Grease must stay in, and sand out of, the bevel gears in a robot arm's shoulder. The gears sit in a turning cup, whose flat rim runs from 33.6 to 35.5 mm radius about the hinge axis. Facing it across a 1.3 mm gap is a fixed cover disc of 35.5 mm radius. On one side a block 37 mm wide, which runs outward to the disc's edge, stands out of this disc and comes within 0.5 mm of the rim.

Your part closes the gap round the rest of the rim. The cup swings through 140° at up to 20° a second, and the motor has little torque to spare for friction. We need two a year.

At 20° a second the rim slides at only 12 mm/s, so felt is enough: it soaks up grease, drags lightly and forgives a rim that runs a little out of true. A rubber lip would need a mould for two pieces a year.

The seal is laser-cut from 2 mm sheet. In the 1.3 mm gap it is squeezed by 0.7 mm, which leaves some wear in hand. It is an open ring from 31.6 to 35.5 mm radius, level with the disc outside and 2 mm wider than the rim inside, which gives the glue 3.9 mm of width on the cover disc.

A straight cut-out, 37 mm wide, fits round the block. There the 0.5 mm gap stays without felt, so this is where grease will creep out first.

CAD program (CadQuery, mm):

```python
"""Shoulder gear seal. Felt on the fixed cover disc; it wipes the rim of the turning cup."""

import cadquery as cq

r = 35.5
cup_r = 33.6
nose_d = 32
SEAL_T = 2

guard_width = nose_d + 5

result = (
    cq.Workplane("XY")
    .circle(r)
    .circle(cup_r - 2)
    .extrude(SEAL_T)
    .cut(cq.Workplane("XY").center(r, 0).rect(r, guard_width).extrude(SEAL_T))
)
```
